Twice a year a service technician greases a lift through an opening in the side of its column, and this part closes that opening for the rest of the time. The opening is 44 mm wide and 34 mm high, in a flat aluminium wall 14 mm thick. On the same wall lies a 1.5 mm cover sheet, cut back round the opening's centre to 33.5 mm at the front and 36.5 mm above and below, with corners of 10 mm radius. The outside is wiped with isopropanol, should have no step toward that sheet that collects dirt, and stands in a clean room; the only load is handling, and 200 are needed a year.

A flat plate of the cover's own thickness, 1.5 mm, lies flush with it. I make it 66 x 72 mm, which leaves a 0.5 mm gap to the cut-out and overlaps the opening by 11 mm at the sides and 19 mm above and below.

The corners are rounded to 9.5 mm radius, about the same centres as the cover's 10 mm, which keeps the gap at 0.5 mm all along the sheet. Corners cut off straight by 10 mm would drop in as well, but there the gap widens from 0.5 to 3.6 mm, and both front corners become pockets 1.5 mm deep that collect dirt. The round corners cost the laser nothing.

Two M4 button screws, 48 mm apart on the vertical centreline, go into the 14 mm wall. Their holes clear the edge of the opening by almost 5 mm. Two screws are quick to undo, and nothing pushes on the plate.

Stainless 304 is laser cut, tumbled and passivated. It has no coating that could wear off when the plate is taken off and wiped.

CAD program (OpenSCAD, mm):

```openscad
// Small access plate.

$fn = 96;

SHEET = 1.5;
FIXED_ACCESS_SIZE = [66, 72];
FIXED_ACCESS_PITCH = 48;
ACCESS_CORNER = 9.5;  // the cover's 10 less the gap of 0.5
M4_CLEARANCE = 4.5;
SIDES = [-1, 1];
eps = 0.01;


// A centred rectangle with its corners rounded.
module rounded_rectangle(size, corner) {
    offset(r = corner)
        square([size[0] - 2 * corner, size[1] - 2 * corner], center = true);
}


// Clearance holes on both sides of y = 0.
module clear(d, pitch) {
    for (side = SIDES)
        translate([0, side * pitch / 2, -eps])
            cylinder(h = SHEET + 2 * eps, d = d);
}


difference() {
    linear_extrude(SHEET)
        rounded_rectangle(FIXED_ACCESS_SIZE, ACCESS_CORNER);
    clear(M4_CLEARANCE, FIXED_ACCESS_PITCH);
}
```
